- A resting place for a spare plate holder inside a lab instrument. It is laid in and lifted out by hand, without tools or catches.
- Datum: the middle of the plate's nest in the resting holder; x right, y back.
- The holder weighs about 0.25 kg and is 10 mm thick. Its two arms run along x, with inner edges at y ±60 and outer edges at ±81. Between x -16 and 20 the inner edges step back to ±66.6. In the front arm's step the tip of a spring finger hangs down at x 6 to 10. The holder reaches from x -62 to 64, and its centre of mass lies near x 22.
- It may shift by up to 1 mm, no more.
- Three standoffs with M4 threads carry the dock, at (-26,±68) and (4,-14), with their tops level.
- A pump housing stands 85 mm in front of the middle. Another pump's box stands at x 65, 1 mm from the holder's right end.
- A fixed plate covers the rear arm from y 64 back, 22 mm above the resting face, so the holder goes in tilted, rear arm first.
- Dry room air, now and then a splash. 40 a year.

Gravity holds the holder, so the dock only has to support two arms and stop them from sliding.

Two wings, 8 mm high, carry the arms. On the rear one a tongue rises 2 mm higher and fills the step in the arm's inner edge, with 0.5 mm of play at each end and toward the arm. A small rib on the front wing stands 0.5 mm inside the other arm. Together they limit a straight shift to 0.5 mm each way, and being only 2 mm high they let go as soon as the holder is lifted.

They don't stop the holder from turning, though. With them alone, it could swing clockwise about the tongue by about 3°, until the front arm lay more than 6 mm too far left, where 1 mm is allowed. So the front wing has two more ribs in that arm's step, also 2 mm above the resting face: from x -15.5 to -8.5 and from x 12.5 to 19.5, both from y -55 to -66.1, with corners rounded to 3 mm. They leave 0.5 mm of play and clear the finger's tip. Tongue and ribs grip the two steps 120 mm apart, so their play lets the holder turn by 1 mm in 120, or 0.5°. Even then no edge shifts by more than about 0.9 mm along x or y.

Heights differ all over, and the outline joins three scattered screws, so I print it in PA12: no tooling, and no block to mill away. The wings are linked by low, rounded bridges and a hub.

Screw heads sit on 3.5 mm of material. Those under the arms are sunk 4.5 mm, so a 4 mm head stays below the resting face. The whole piece ends 78 mm in front of the middle, clear of the housing.

The model, in CadQuery:

```python
"""Dock. The spare frame lies loose on its two wings, between a tongue and three ribs."""

import cadquery as cq

METRIC = {2: (0.4, 2.4, 4.5), 2.5: (0.45, 2.9, 5), 3: (0.5, 3.4, 6), 4: (0.7, 4.5, 8), 5: (0.8, 5.5, 10), 6: (1, 6.6, 11)}  # pitch, clearance, counterbore


def grid(xs, ys):
    return [(x, y) for x in xs for y in ys]


FLOOR = 50
FRAME_INNER = 66.6
FRAME_T = 10
PARKED = (94, -6, 128)
DOCK_Z, DOCK_HALF, DOCK_HUB, DOCK_POSTS = FLOOR + 60, 76, (4, -14), grid((-26,), (-68, 68))  # from the middle of the spare frame's nest


def block(x0, x1, y0, y1, z0, z1, radius):
    return (
        cq.Workplane("XY", origin=((x0 + x1) / 2, (y0 + y1) / 2, z0))
        .rect(abs(x1 - x0), abs(y1 - y0))
        .extrude(z1 - z0)
        .edges("|Z")
        .fillet(radius)
    )


def lobe(outline, height, blend):
    plan = cq.Sketch().polygon(outline + outline[:1]).vertices().fillet(6)
    return cq.Workplane("XY").placeSketch(plan).extrude(height).faces(">Z").edges().fillet(blend)


seat = PARKED[2] - FRAME_T - DOCK_Z
lobes = [([(-23, 16), (4, 11), (13, 0), (26, -4), (27, -31), (-19, -29)], 11, 2.5),  # hub
         ([(-62, 10), (-52, 25), (-39, 22), (-29, 0), (-12, -4), (-14, -20), (-50, -18)], 7, 2),  # nose
         ([(-42, 78), (-42, 31), (-24, 27), (-14, 4), (29, 0), (34, 50), (34, 78)], 4, 1.5),  # back wing
         ([(-42, -78), (34, -78), (34, -56), (20, -46), (20, -20), (0, -20), (0, -46), (-42, -54)], 4, 1.5)]  # front wing

part = lobe(*lobes[0])
for outline, height, blend in lobes[1:]:
    part = part.union(lobe(outline, height, blend))
for side in (-1, 1):
    part = part.union(block(-36, 28, side * 54, side * DOCK_HALF, 0, seat, 3))
part = part.union(block(-15.5, 19.5, 56, FRAME_INNER - 0.5, 0, seat + 2, 3.5))
part = part.union(block(21, 27, -59.5, -55, 0, seat + 2, 2))
for x in (-15.5, 12.5):  # in the front arm's step, on both sides of the finger's tip: they keep the frame from turning
    part = part.union(block(x, x + 7, 0.5 - FRAME_INNER, -55, 0, seat + 2, 3))

pitch, clearance, counterbore = METRIC[4]
part = (
    part.copyWorkplane(cq.Workplane("XY", origin=(0, 0, seat)))
    .pushPoints(DOCK_POSTS)
    .cboreHole(clearance, counterbore, 4.5)
)
part = part.cut(cq.Workplane("XY").center(*DOCK_HUB).circle(clearance / 2).extrude(15))
part = part.cut(cq.Workplane("XY", origin=(0, 0, seat - 4.5)).center(*DOCK_HUB).circle(15 / 2).extrude(15))

result = part
```
